- Swinging arm that carries a floor robot's right drive wheel, with its motor and three-stage gear train. Datum: the motor's face, on the swing axis.
- Motor: 24.4 mm across, 30.8 long, two M2 threads 17 apart; its shaft points outward, and its can lies inboard of the face.
- Gear shafts follow in a line at 15, 30 and 48 mm; the last is the wheel's 4 mm axle, in two bushes 8 across and 4 long. The gears end 12.8 mm above the face, and a lid shuts them in.
- Wheel: 65 × 16 mm, its middle 8.7 mm inboard of the face. Set down hard, it takes 132 N.
- The robot's inner bearing is a 28 mm bore, 18.2 to 20.7 mm inboard.
- A spring pulls with 11.7 N toward the wheel, 26.5 mm above the axis and 11.8 mm outboard.
- With the wheel on the floor, its axle lies behind the swing axis and 3.5 mm lower, a slope of 4.2°. From there the arm drops 29° and must press a switch, 19 mm above and 9 mm behind the axis, in the last 2°.
- Grease inside, floor dust outside. 60,000 a year.

Letting the gearbox itself be the arm saves a bracket and keeps motor and wheel at a fixed distance. ABS shrinks little and evenly, which keeps the shaft centres true.

The cup is 13 mm high with 1.7 mm walls. A sleeve, 22 mm long, surrounds the motor and turns in the robot's bearing, so the motor only turns in place when the wheel drops. A rib along it ends 0.2 mm from the housing's wall and stops the arm from sliding inward.

The axle's boss reaches 8.1 mm toward the wheel. The nearer bush's middle is then only 2.6 mm from the wheel's, and the bushes stand 5.9 mm apart: 132 × 8.5 / 5.9 = 190 N on the nearer one.

The spring's horn is 2.4 mm thick and widens to 8.7 mm at the cup: 11.7 × 12 / 30 = 4.7 MPa, low enough for a lasting load. A fin stands upright when the arm has dropped and presses the switch there. The two gear pins are pressed into bosses in the cup's floor.

The part in CadQuery (millimetres):

```python
"""Right arm."""

import math
import cadquery as cq

THIN = 1.8
DRAFT = 0.6
PLAY, PRESS, NIP = 0.2, 0.08, 0.04  # running play a side; interference on a diameter, and on a thin knurled or barbed pin
LEAD_IN = 0.3
SMALL_PILOT = 1.75
SIDES = (-1, 1)
FINE = 0.5
COARSE = 0.6
PINION = 12
WHEEL = 48
AXLE_TEETH = 48
STAGE = FINE * (PINION + WHEEL) / 2
ARM_L = 2 * STAGE + COARSE * (PINION + AXLE_TEETH) / 2
CASE_R, CASE_H, LID_H, CASE_WALL = 14.5, 13, 15, 1.7
PIN_D = 2
PIN_Z = 0.95
PIN_BOSS = 4.2
FIRST_SEAT, SECOND_SEAT = 3.4, 4.9  # where the pins' bosses end
PIN_SEAT = PIN_D - NIP / 2  # a light press, which stands the pin upright until the lid holds it
TAIL_SCREW = (-10.6, 0)
MOTOR_D, MOTOR_BOSS, MOTOR_PITCH, MOTOR_THREAD = 24.4, 6.4, 8.5, 2
TYRE_D = 65
AXLE_Z, ARM_X, ARM_R = TYRE_D / 2, 108.7, 16.9
PIVOT_Z = 36
DROP = 29
ARM_TILT = math.degrees(math.asin((PIVOT_Z - AXLE_Z) / ARM_L))
ARM_EARS, EAR_D = [(44.4, s * 17.2) for s in SIDES], 5.2
SLEEVE_D = 28
SLEEVE_L = 22
HORN_H = 26.5
HORN_W = 6
HORN_T = 2.4
BUSH_BOSS = 8.1
WELL_IN = 90.5
FIN, FIN_Z = (0.8, 3, CASE_R - 1, 24), 3  # it stands upright when the arm has dropped


def lean(height, angle=DRAFT):
    """How far a drafted wall moves over that height."""
    return height * math.tan(math.radians(angle))


def link(a, b, z0, z1):
    """A drafted block whose outline at z0 runs round two circles (x, radius) that lie on the x axis."""
    turn = math.pi / 2 + math.asin((b[1] - a[1]) / (b[0] - a[0]))

    def on(eye, side):
        return eye[0] + eye[1] * math.cos(turn), side * eye[1] * math.sin(turn)

    return (
        cq.Workplane("XY", origin=(0, 0, z0))
        .moveTo(*on(a, 1))
        .lineTo(*on(b, 1))
        .threePointArc((b[0] + b[1], 0), on(b, -1))
        .lineTo(*on(a, -1))
        .threePointArc((a[0] - a[1], 0), on(a, 1))
        .close()
        .extrude(z1 - z0, taper=DRAFT)
    )


def block(x0, x1, y0, y1, z0, z1):
    """A drafted block with those sides at z0."""
    return (
        cq.Workplane("XY", origin=(0, 0, z0))
        .center((x0 + x1) / 2, (y0 + y1) / 2)
        .rect(x1 - x0, y1 - y0)
        .extrude(z1 - z0, taper=DRAFT)
    )


def discs(d, places, z0, z1, angle=DRAFT):
    """Round pegs, d across at z0, that narrow on the way to z1."""
    return cq.Workplane("XY", origin=(0, 0, z0)).pushPoints(places).circle(d / 2).extrude(z1 - z0, taper=angle)


def post(d, places, z0, z1):
    """Round posts that stand on z0 and are d across at their tips."""
    return discs(d + 2 * lean(abs(z1 - z0)), places, z0, z1)


def drilled(d, places, z0, z1):
    return discs(d, places, z0, z1, 0)


def cored(d, places, mouth, end):
    """Holes that a drafted pin leaves, d across near their mouths."""
    return discs(d + 0.06, places, mouth, end)


def lead_in(d, places, mouth, way, size=LEAD_IN):
    """Chamfers for bores that begin at that height and run up (way = 1) or down (-1)."""
    return discs(d + 2 * size, places, mouth, mouth + way * (size + 0.1), 45)


ARM_EYES = ((0, CASE_R), (ARM_L, ARM_R))
CASE_PINS = [(STAGE, FIRST_SEAT), (2 * STAGE, SECOND_SEAT)]


def gear_case():
    """The cup of a gearbox: the motor's seat, a boss that each pin is pressed into (x, height), and bosses for the lid's screws."""
    screws = [*ARM_EARS, TAIL_SCREW]
    room = link(*[(x, r - CASE_WALL) for x, r in ARM_EYES], CASE_H, THIN).faces("<Z").edges().fillet(CASE_WALL / 2)
    case = (
        link(*ARM_EYES, CASE_H, 0)
        .union(discs(EAR_D, ARM_EARS, CASE_H, 0))
        .cut(room)
        .union(discs(EAR_D - 0.6, screws, THIN - 0.5, CASE_H))
    )
    for x, top in CASE_PINS:
        case = (
            case.union(drilled(PIN_BOSS, [(x, 0)], 1, top))
            .cut(drilled(PIN_SEAT, [(x, 0)], PIN_Z, CASE_H))
            .cut(lead_in(PIN_SEAT, [(x, 0)], top, -1))
        )
    return (
        case.cut(drilled(MOTOR_BOSS + 0.1, [(0, 0)], -1, 3))
        .cut(drilled(MOTOR_THREAD + 0.25, [(0, s * MOTOR_PITCH) for s in SIDES], -1, 3))
        .cut(cored(SMALL_PILOT, screws, CASE_H, CASE_H - 7))
    )


def make_right_arm():
    """The gearbox is the arm: it swings on the sleeve round its motor, its horn takes the spring, and its fin trips the switch at the end of the drop.

    The origin is the motor's face on the swing axis; x runs to the wheel's axle, y roughly up, and z outboard.
    """
    axle, seat = [(ARM_L, 0)], 8 - PRESS
    outer, inner, slope = SLEEVE_D / 2 + 0.1, MOTOR_D / 2 + 0.05, lean(SLEEVE_L, 0.9)
    sleeve = (
        cq.Workplane("XZ")
        .polyline([(inner, 0), (outer, 0), (outer - slope, -SLEEVE_L), (inner + slope, -SLEEVE_L)])
        .close()
        .revolve(360, (0, 0, 0), (0, 1, 0))
    )
    rib = block(-CASE_R - 1.3, 0.8 - SLEEVE_D / 2, -1.1, 1.1, CASE_H, WELL_IN + PLAY - ARM_X)
    fin = block(*FIN, CASE_H, FIN_Z).rotate((0, 0, 0), (0, 0, 1), ARM_TILT + DROP)
    horn = (
        cq.Workplane("XY", origin=(0, 0, CASE_H - HORN_T))
        .polyline([
            (-HORN_W / 2, CASE_R - 1),
            (HORN_W / 2 + 3, CASE_R - 1),
            (HORN_W / 2, HORN_H - 4),
            (HORN_W / 2, HORN_H + 4),
            (-HORN_W / 2, HORN_H + 4),
        ])
        .close()
        .extrude(HORN_T)
        .edges("|Z")
        .edges(">Y")
        .fillet(2)
    )
    return (
        gear_case()
        .union(sleeve)
        .union(post(12, axle, 0, -BUSH_BOSS))
        .union(rib)
        .union(fin)
        .union(horn)
        .cut(drilled(6, axle, -BUSH_BOSS, THIN))
        .cut(cored(seat, axle, -BUSH_BOSS, 4 - BUSH_BOSS))
        .cut(cored(seat, axle, THIN, THIN - 4))
        .cut(lead_in(seat, axle, -BUSH_BOSS, 1))
        .cut(lead_in(seat, axle, THIN, -1))
        .cut(drilled(2.4, [(0, HORN_H)], 0, LID_H))
    )


result = make_right_arm()
```
